Two upright supports hold a wire-on-tube condenser behind a laboratory cabinet, so that air can rise between it and the case. From the case's flat rear face, the cabinet's middle and the floor, the 6 mm mild-steel tubes are centred 18.8 mm out, in 21 level passes between heights of 400 and 1720 mm; their hairpin ends lie 187 to 223 mm from the middle, an upright leg runs at 235 mm, the condenser's wires end at 176.5 mm, screw points in the case lie at 252 mm and heights of 355, 1015 and 1675 mm, and a cable's mounts begin at 261 mm. With 800 needed a year, each support carries half of a condenser of about 4 kg, 20 N, in room air at up to about 60 °C.

The tubes need a long flat seat 15.8 mm off the case, and the screws must stay within reach once the condenser is in place. A Z section gives both. It is laser-cut from 1 mm sheet and folded, 1430 mm long.

The outer flange is 61 mm wide and spans 182 to 243 mm from the cabinet's middle. It therefore backs the hairpins and the upright leg, yet stays 5.5 mm clear of the wires. The foot turns the other way, outward, so a screwdriver passes beside the tubes; it ends at 260 mm, just short of the cable's mounts.

Three 4.5 mm holes lie at mid-length and 660 mm either side. Turned end for end, the same piece fits the other side of the cabinet. The load hardly pulls on the screws: 20 x 18.8 / 1320 = 0.3 N.

Mild steel welds readily to the mild-steel tubes. Black paint, applied after welding, covers the joints too.

The model, in CadQuery:

```python
"""Condenser stay.

The origin is the middle screw hole, on the case's rear face: 252 mm from the
cabinet's middle and 1015 mm above the floor. +X points outward from the cabinet's
middle, +Y away from the case, and Z runs upright.
DEPTH, BACK and CONDENSER_Y are measured from the cabinet's front face.
"""

import cadquery as cq

SKIN = 0.8
GAUGE = 1
PLATE = 4
DEPTH = 545
BACK = DEPTH - SKIN
CONDENSER_Y = 563
STAY_L = 1430
STAY_HOLES = (-660, 0, 660)

top = CONDENSER_Y - 3 - BACK

# Sheet with square bends of inside radius GAUGE
stay = (
    cq.Workplane("XY")
    .moveTo(-70, top - GAUGE)
    .lineTo(-10 - GAUGE, top - GAUGE)
    .tangentArcPoint((GAUGE, -GAUGE))
    .lineTo(-10, 2 * GAUGE)
    .tangentArcPoint((2 * GAUGE, -2 * GAUGE))
    .lineTo(8, 0)
    .lineTo(8, GAUGE)
    .lineTo(-10 + 2 * GAUGE, GAUGE)
    .tangentArcPoint((-GAUGE, GAUGE))
    .lineTo(-10 + GAUGE, top - 2 * GAUGE)
    .tangentArcPoint((-2 * GAUGE, 2 * GAUGE))
    .lineTo(-70, top)
    .close()
    .extrude(STAY_L / 2, both=True)
)

# Screw holes through the foot
holes = (
    cq.Workplane("XZ")
    .pushPoints([(0, z) for z in STAY_HOLES])
    .circle(4.5 / 2)
    .extrude(PLATE, both=True)
)

result = stay.cut(holes)
```
